The user's 10 mm square key turns this bevel pinion to tighten a lathe chuck, with up to 60 N m. Three sit in each chuck, so we need 1,800 a year.

Distances are radii from the chuck's axis, which the pinion's axis crosses at right angles. An 11 mm hole in the hub supports it from 15 to 25 mm, and a 25 mm hole in the outer wall from 47 to 62.5 mm. It goes in from outside through that hole. The mating gear has 46 teeth, module 2 at the heel, 25 degrees, 13 mm face and -0.5 profile shift; its apex is where the axes cross. Its teeth are stubs, their tips only 0.7 mm proud of the pitch cone at the heel. The ratio should be about 5.

The gear pushes the pinion outward. A fixed 3.5 mm dog point at radius 54 holds it in, reaching to 10.5 mm from the pinion's axis. Grease and some fine chips are present.

Nine teeth give 5.11 to 1 and a tip diameter of 23.3 mm, which just passes the 25 mm hole. A larger pinion would not go in. At their middle the teeth carry 60 N m over 7.75 mm, about 7.7 kN, so profile shift of +0.5 thickens their roots. The steel is 16MnCr5, turned, milled and case hardened for a hard flank on a tough core; then the two journals are ground.

The head is 24.96 mm and the pilot 10.96 mm, each with 0.04 mm play. An R1 fillet where the pilot meets the teeth eases the bending there. A 15 mm neck behind the teeth gives the cutter room to run out.

The dog point runs in a groove 3.8 mm wide and 20 mm in diameter, 0.5 mm clear of its floor. The broached socket is 10.1 mm square and 10 mm deep, over a drilled hole that takes the chips.

The part in build123d (millimetres):

```python
"""Pinion. Runs in the body's wall and hub; a dog-point screw in its groove takes the outward thrust."""

from math import acos, atan2, cos, hypot, pi, radians, sin, tan
from build123d import *

DOG_R = 54
MODULE, PINION_TEETH, SCROLL_TEETH, FACE_W = 2, 9, 46, 13
PRESSURE, ADDENDUM, FLANK_DEPTH, SHIFT, BACKLASH = radians(25), 0.85, 0.72, 0.5, 0.2
CONE_L = MODULE * hypot(PINION_TEETH, SCROLL_TEETH) / 2
TOE = 1 - FACE_W / CONE_L
PINION_GEAR = (PINION_TEETH, SCROLL_TEETH, SHIFT)
HEAD_D = 25
HEAD = (49, 62.5)
HEAD_EDGE = 2
SOCKET, SOCKET_DEPTH, SOCKET_DRILL, SOCKET_SINK, SOCKET_TURN = 10.1, 10, (10.3, 12), (14.5, 120), 27  # for a chuck key of 10 square
NECK_D, STUB_D, STUB_END, STUB_ROOT, DOG_GROOVE_D, DOG_GROOVE_W = 15, 11, 16, 1, 20, 3.8
PLAY = 0.04
EDGE = 0.5


def outline(points, plane=Plane.XZ):
    """A face through the corners; on the default plane they are (radius, height) of a turned piece."""
    with BuildSketch(plane) as sketch:
        with BuildLine():
            Polyline(*points, close=True)
        make_face()
    return sketch.sketch


def heel_plane(teeth, mate, shift):
    """Touches a bevel gear's back cone at the pitch circle, x up the tooth; the apex is the origin."""
    cone = atan2(teeth, mate)
    along = Vector(sin(cone), 0, cos(cone))
    return Plane(along * CONE_L, x_dir=(cos(cone), 0, -sin(cone)), z_dir=along)


def tip_corners(gear):
    """Radius and height of the tooth tips at toe and heel."""
    tip = heel_plane(*gear).from_local_coords((MODULE * (ADDENDUM + gear[2]), 0))
    return [(tip.X * TOE, tip.Z * TOE), (tip.X, tip.Z)]


def gap_section(teeth, mate, shift):
    """The gap between two teeth on the heel plane: involute flanks and a round root."""
    pitch_r = CONE_L * teeth / mate
    base_r = pitch_r * cos(PRESSURE)
    low, high = max(base_r, pitch_r - MODULE * (FLANK_DEPTH - shift)), pitch_r + MODULE * (ADDENDUM + shift + 0.15)
    half = (MODULE * (pi / 4 - shift * tan(PRESSURE)) + BACKLASH / 4) / pitch_r - (tan(PRESSURE) - PRESSURE)
    flank = []
    for k in range(6):
        r = low + (high - low) * k / 5
        turn = half + tan(acos(base_r / r)) - acos(base_r / r)
        flank.append((r * cos(turn) - pitch_r, r * sin(turn)))
    with BuildSketch() as gap:
        with BuildLine():
            left, right = Spline(*flank), Spline(*[(x, -y) for x, y in flank])
            TangentArc(left @ 0, right @ 0, tangent=-(left % 0))
            ThreePointArc(left @ 1, (high - pitch_r, 0), right @ 1)
        make_face()
    return gap.sketch


def tooth_gap(gear):
    """The gap tapers toward the apex, and runs out past toe and heel."""
    with BuildPart() as gap:
        loft([heel_plane(*gear).offset(run) * scale(gap_section(*gear), 1 + run / CONE_L, about=(0, 0, 0), mode=Mode.PRIVATE)
              for run in (-FACE_W - 2, 2)], ruled=True)
    return gap.part


def pinion_outline(stock=0):
    """The turned blank; stock lies on the two ground journals."""
    (toe_r, toe), (heel_r, heel) = tip_corners(PINION_GEAR)
    stub, head = (STUB_D - PLAY + stock) / 2, (HEAD_D - PLAY + stock) / 2
    return [(0, STUB_END), (stub - EDGE - stock / 2, STUB_END), (stub, STUB_END + EDGE + stock / 2), (stub, toe), (toe_r, toe), (heel_r, heel), (NECK_D / 2, heel),
            (NECK_D / 2, HEAD[0]), (head, HEAD[0]), (head, HEAD[1] - HEAD_EDGE - stock / 2), (head - HEAD_EDGE - stock / 2, HEAD[1]), (0, HEAD[1])]


gap = tooth_gap(PINION_GEAR)
with BuildPart() as pinion:
    revolve(outline(pinion_outline()))
    fillet(pinion.edges().filter_by(GeomType.CIRCLE).filter_by(lambda e: e.radius < STUB_D / 2).sort_by(Axis.Z)[-1], STUB_ROOT)
    with PolarLocations(0, PINION_TEETH):
        add(gap, mode=Mode.SUBTRACT)
    with BuildSketch(Plane.XZ):
        with Locations((DOG_GROOVE_D / 2, DOG_R)):
            Rectangle(HEAD_D, DOG_GROOVE_W, align=(Align.MIN, Align.CENTER))
    revolve(mode=Mode.SUBTRACT)
    with Locations((0, 0, HEAD[1])):
        CounterSinkHole(SOCKET_DRILL[0] / 2, SOCKET_SINK[0] / 2, SOCKET_DRILL[1], SOCKET_SINK[1])
    with BuildSketch(Plane.XY.offset(HEAD[1])):
        RectangleRounded(SOCKET, SOCKET, EDGE, rotation=SOCKET_TURN)
    extrude(amount=-SOCKET_DEPTH, mode=Mode.SUBTRACT)

result = pinion.part
```
